- Encloses the solenoid of a toy-picking claw and carries the plate on which three fingers pivot.
- Datum: the solenoid's lower end, z = 0, measured upward.
- Solenoid: Ø50 up to z = 32, then a Ø46 neck. It hangs from a stud at its top and may be bonded.
- Finger plate: Ø63 hub against z = 0, held by three M3 screws on Ø56.5.
- The solenoid pulls with up to 90 N, and the fingers pass this to the plate. Touching down on a table adds about 30 N.
- The coil gives off up to 12 W on average.
- It hangs in full view of visitors, and should match bright metal fingers.
- 200 a year.

The can must hang on the solenoid, hold the finger plate and look finished. It is a plain sleeve turned from 6061, which also spreads the coil's heat, and it is chromed to match the fingers.

The bore is Ø50.1, a close fit for bonding. At the top a 3 mm lip narrows to Ø46.4 and hooks over the solenoid's shoulder. The weight of plate and fingers therefore hangs on metal even if the bond lets go.

The outside is Ø63, flush with the finger plate's hub. This leaves a 6.4 mm wall, and the three M3 threads run up its middle with about 1.7 mm of metal on either side. They are 9.5 mm deep. The can is 35 mm long and ends level with the solenoid, so the plate seats flat and passes the push of the fingers straight up. A chamfer 2 mm high and 1 mm deep softens the visible top edge.

The model, in CadQuery:

```python
"""Claw can. Here z runs downward: the can's top is at z = 196, and the solenoid's lower end, the brief's z = 0, is at z = 231."""

import math
import cadquery as cq

LEAD = 0.5
SOLENOID_NECK = 46
SOLENOID_D = 50
CAN_D, CAN_AT, CAN_END, CAN_LIP, CAN_CIRCLE = 63, 196, 231, 3, 56.5
PITCH = {3: 0.5, 4: 0.7, 5: 0.8, 6: 1, 8: 1.25, 10: 1.5}
TAP_DRILL = {3: 2.5, 4: 3.3, 5: 4.2, 6: 5, 8: 6.8, 10: 8.5}
DRILL_POINT = math.tan(math.radians(20))  # of a 140 degree drill, for each mm of radius

# Corners (radius, z); each chamfer is half as wide in radius as it is along z
neck_r = (SOLENOID_NECK + 0.4) / 2
bore_r = (SOLENOID_D + 0.1) / 2
can_r = CAN_D / 2
CAN_OUTLINE = [
    (neck_r, CAN_AT),
    (can_r - 2 / 2, CAN_AT),
    (can_r, CAN_AT + 2),
    (can_r, CAN_END - 0.3),
    (can_r - 0.3 / 2, CAN_END),
    (bore_r + LEAD / 2, CAN_END),
    (bore_r, CAN_END - LEAD),
    (bore_r, CAN_AT + CAN_LIP),
    (neck_r, CAN_AT + CAN_LIP),
]

can = cq.Workplane("XZ").polyline(CAN_OUTLINE).close().revolve(360, (0, 0), (0, 1))

# lug plate screws: blind tapped holes that run toward smaller z
screw_d, depth = 3, 9.5
drill_r = TAP_DRILL[screw_d] / 2
deep = depth + 2 * PITCH[screw_d]
drill = (
    cq.Workplane("XZ")
    .polyline([
        (0, 0.01),
        (screw_d / 2, 0.01),
        (screw_d / 2, -depth),
        (drill_r, -depth),
        (drill_r, -deep),
        (0, -deep - drill_r * DRILL_POINT),
    ])
    .close()
    .revolve(360, (0, 0), (0, 1))
)
can_holes = (
    cq.Workplane("XY", origin=(0, 0, CAN_END))
    .polarArray(CAN_CIRCLE / 2, 60, 360, 3)
    .eachpoint(lambda loc: drill.val().moved(loc))
)

result = can.cut(can_holes)
```
